Two of these on each vehicle, 100 a year, hold the top of a sheet-steel sensor panel at a fixed distance from a welded frame hoop. The hoop's crown is a 30 mm square tube with 3 mm corner radii; its front face lies 13 mm behind the panel's rear face, and the fixing points are 90 mm either side of the centre line, at the tube's mid-height. At each point an M6 screw comes from the front through a 9 mm hole in the 2 mm panel, reaches 10 mm beyond it, and must be removable outdoors after years of rain and vibration.

The gap sets the length: 13 mm, sawn from round bar. S235 welds readily to the tube.

The diameter is 16 mm. Round the panel's 9 mm hole that leaves a bearing ring 3.5 mm wide, and still 2 mm on the narrow side when the screw sits fully to one side. On the tube's 24 mm flat it leaves 4 mm above and below for the weld.

An M6 thread runs right through, so drilling and tapping need no depth control. The screw uses 10 mm of it, over one and a half diameters. The pad is welded on before the frame is powder-coated, so the joint is covered too. The thread is plugged meanwhile, as powder in it would jam the screw. That leaves it bare, so the screw is set with medium thread locker, which keeps water out of the thread, holds against vibration and still yields to a hand key.

The part in CadQuery (millimetres):

```python
"""Brow pad. Welded to the front hoop's crown."""

import cadquery as cq

SKIN = 2
BROW_X = -1040
BROW_PAD_D = 16
HOOP = 30
HOOP_X = (-1010, -85, 500)

HOOP_FRONT = HOOP_X[0] - HOOP / 2
BROW_PAD_L = HOOP_FRONT - BROW_X - SKIN

result = (
    cq.Workplane("YZ")
    .circle(BROW_PAD_D / 2)
    .circle(6 / 2)
    .extrude(BROW_PAD_L)
)
```
